On a dark-painted camera aircraft, crews reach the battery through an opening in the nose's roof; this cover closes it, swings up about its front edge and is lifted off by hand, and 60 are needed a year. From that front edge, at roof height, the opening starts 0.4 mm ahead, ends on an arc of radius 199.8 mm about the edge, and has level lower edges 17.5 mm below. The plywood body is 122.7 mm wide there and 130.5 mm wide 199 mm further aft, where its roof is 13.3 mm higher; its shoulders have a radius of 11 mm, rails stand 1.1 mm inside its surface, a tongue and a magnet plate are bonded under the cover and a finger grip on its side, and the sun warms it by 40 °C.

The cover has to follow tight shoulders and still come free when it is hot. Plywood 1 mm thick would stretch by 1/21 = 4.8% round an inside radius of 10 mm, and birch bears about 1%. I use 1 mm ASA sheet, laser-cut flat and formed hot over a simple form, which costs little at this volume.

Over 199 mm, ASA grows about 0.5 mm more than the wooden body when both are 40 °C warmer. Gaps of 0.4 mm at the front and rear take that up. The sides stand 0.4 mm outside the body's surface, so their inner faces clear the rails by 0.5 mm.

The rear edge is an arc of radius 199.4 mm about the front edge. A straight upright edge would foul the opening as the cover swings; the arc keeps its gap all the way up. The lower edges run level, so the sides deepen from 17 mm at the front to 30 mm at the rear.

CAD program (build123d, mm):

```python
"""Front hatch. x runs aft, z up, and y = 0 is the middle; the front edge, at roof height, lies at x = -403, z = -10.9."""

import math
from collections import namedtuple
from build123d import *

POD_SKIN = 1
POD_X = (-420, 289)
POD_HALF = (61, 75)
POD_TOP = (-12, 16)
POD_CORNER = 11
HATCHES = [(-403, -204, -28), (-172, -25, -35)]  # from, to, lower edge
HATCH_GAP = 0.4


def chain(corners, radii, inset=0):
    """Lines and arcs along corners, which are rounded by radii; moved to the left by inset."""
    points = [Vector(*c) for c in corners]
    ways = [(b - a).normalized() for a, b in zip(points, points[1:])]
    lefts = [Vector(-w.Y, w.X) for w in ways]
    edges, at = [], points[0] + lefts[0] * inset
    for k, radius in enumerate(radii):
        turn = math.atan2(ways[k].cross(ways[k + 1]).Z, ways[k].dot(ways[k + 1]))
        side = math.copysign(radius, turn)
        centre = points[k + 1] - ways[k] * radius * math.tan(abs(turn) / 2) + lefts[k] * side
        arc = [centre + n * (inset - side) for n in (lefts[k], (lefts[k] + lefts[k + 1]).normalized(), lefts[k + 1])]
        edges += [Edge.make_line(at, arc[0]), Edge.make_three_point_arc(*arc)]
        at = arc[2]
    return [*edges, Edge.make_line(at, points[-1] + lefts[-1] * inset)]


def closed(edges, *corners):
    """The face inside a run of edges, closed by straight lines through corners."""
    points = [edges[-1] @ 1, *(Vector(*c) for c in corners), edges[0] @ 0]
    face = Face(Wire([*edges, *(Edge.make_line(a, b) for a, b in zip(points, points[1:]))]))
    return face if face.normal_at().Z > 0 else -face


def band(outer, inner):
    return Face(Wire([*outer, Edge.make_line(outer[-1] @ 1, inner[-1] @ 1), *inner[::-1], Edge.make_line(inner[0] @ 0, outer[0] @ 0)]))


def along_pod(ends, x):
    return ends[0] + (ends[1] - ends[0]) * (x - POD_X[0]) / (POD_X[1] - POD_X[0])


def pod_half(x):
    return along_pod(POD_HALF, x)


def pod_top(x):
    return POD_TOP[1] + (POD_TOP[0] - POD_TOP[1]) * x / POD_X[0]


def across(x):
    return Plane.YZ.offset(x)


Skin = namedtuple("Skin", "line ends plane thickness")  # line(station, inset): its section, the sheet lying to the left


def sections(skin):
    return [skin.plane(at) * band(skin.line(at, 0), skin.line(at, skin.thickness)) for at in skin.ends]


def hatch_skin(start, end, edge):
    def line(x, inset):
        half = pod_half(x) + HATCH_GAP
        return chain([(half, edge), (half, pod_top(x)), (-half, pod_top(x)), (-half, edge)], [POD_CORNER] * 2, inset)

    return Skin(line, (start, end + 1), across, POD_SKIN)


def hatch_outline(start, end, edge, gap):
    """From the side. A hatch swings about its front edge, so its rear edge is an arc."""
    pivot, reach = Vector(start, pod_top(start)), math.hypot(end - start, pod_top(end) - pod_top(start)) + gap
    arc = [pivot + Vector(math.sqrt(reach**2 - z**2), z) for z in (edge - (gap or 1) - pivot.Y, 0, 30)]
    return closed([Edge.make_three_point_arc(*arc)], *((start - (gap or 1), p.Y) for p in arc[::-2]))


def make_hatch(start, end, edge):
    with BuildPart() as hatch:
        loft(sections(hatch_skin(start, end, edge)), ruled=True)
        extrude(Plane.XZ * hatch_outline(start, end, edge, 0), 100, both=True, mode=Mode.INTERSECT)
    return hatch.part


result = make_hatch(*HATCHES[0])
```
